Each arm of a quadcopter is a round tube lying in two saddles of the body. Design the piece that holds it down. Distances are in mm, x outward from the aircraft's centre, z up from the tube's axis.
- Tube: 35 across, along x. The saddles stand at x = 62 and 110.
- M4 threads in the body at x = 62 and 110, y = ±24.5. The posts round them end at z = -0.5.
- One M4 bolt passes down through the tube at x = 86, y = 0. Its head rests on this piece, at z = 21.
- A flat deck lies on top, its underside at z = 21. The four outer screws pass through it, and an 8 mm hole in it clears the middle bolt's head.
- Full thrust is 150 N upward at x = 600.
- The piece must grip the tube even when sizes scatter.
- 4,000 a year.

Thrust levers the tube up against the clamp at the outer saddle: 150 x (600 - 62) / 48 = 1.7 kN, or about 840 N for each of the two screws there. So the strength belongs in line with the screws.

A half shell 2.5 mm thick covers the tube. At each screw pair a rib 2.8 mm thick runs across it, from the flange up to the deck, and carries the force to bosses 9.8 mm across. The bosses also support the deck, while the shell's crown stays 1 mm below it. A smaller boss in the middle seats the cross bolt's head.

The underside stops at z = 0.5. That leaves 1 mm to the body's posts, so the screws always close on the tube.

At 4,000 a year it is moulded, in glass-filled nylon for stiffness. Everything draws up or down, with 0.6 to 1 degree of draft, and the screw holes widen downward.

CAD program (CadQuery, mm):

```python
"""Arm clamp."""

import math
import cadquery as cq

TUBE_D = 35
CLEAR_4 = 4.5
CLAMP_X, CLAMP_Y, CROSS_X = (62, 110), 24.5, 86      # arm clamp screws and cross bolt
CLAMP_SCREWS = [(x, s * CLAMP_Y) for x in CLAMP_X for s in (-1, 1)]
CLAMP_GAP = 0.5      # height of the underside
DECK_Z = 21


def tan(angle):
    return math.tan(math.radians(angle))


ARM_POSTS = CLAMP_SCREWS + [(CROSS_X, 0)]


def make_arm_clamp():
    """Holds an arm tube down in its saddles, and carries the deck."""
    x0, x1 = CLAMP_X[0] - 6, CLAMP_X[1] + 6
    length, width, height = x1 - x0, 2 * (CLAMP_Y + 5.5), DECK_Z - CLAMP_GAP

    tube = cq.Workplane("YZ", origin=(x0 - 1, 0, 0))
    underside = cq.Workplane("XY", origin=(0, 0, CLAMP_GAP))

    # saddle and flanges, trimmed to the drafted outline
    flanges = cq.Workplane("XY", origin=(CROSS_X, 0, 0)).box(
        length + 2, width + 1, CLAMP_GAP + 2.5, centered=(True, True, False)
    )
    outline = cq.Sketch().rect(length, width).vertices().fillet(5)
    envelope = (
        cq.Workplane("XY", origin=(CROSS_X, 0, CLAMP_GAP))
        .placeSketch(outline)
        .extrude(height, taper=1)
    )
    clamp = tube.circle((TUBE_D + 5) / 2).extrude(length + 2).union(flanges).intersect(envelope)

    # ribs and screw bosses
    ribs = (
        underside.pushPoints([(x, 0) for x in CLAMP_X])
        .rect(2.8, 2 * CLAMP_Y)
        .extrude(height, taper=0.6)
    )
    bosses = underside.pushPoints(CLAMP_SCREWS).circle(9.8 / 2).extrude(height, taper=1)
    cross_boss = (
        cq.Workplane("XY", origin=(CROSS_X, 0, 15))
        .circle(9.5 / 2)
        .extrude(DECK_Z - 15, taper=1)
    )
    clamp = clamp.union(ribs).union(bosses).union(cross_boss)

    # tube bore and screw holes, the holes CLEAR_4 across at the deck
    bore = tube.circle(TUBE_D / 2).extrude(length + 2)
    holes = (
        cq.Workplane("XY")
        .pushPoints(ARM_POSTS)
        .circle(CLEAR_4 / 2 + DECK_Z * tan(0.6))
        .extrude(DECK_Z, taper=0.6)
    )
    return clamp.cut(bore).cut(holes)


result = make_arm_clamp()
```
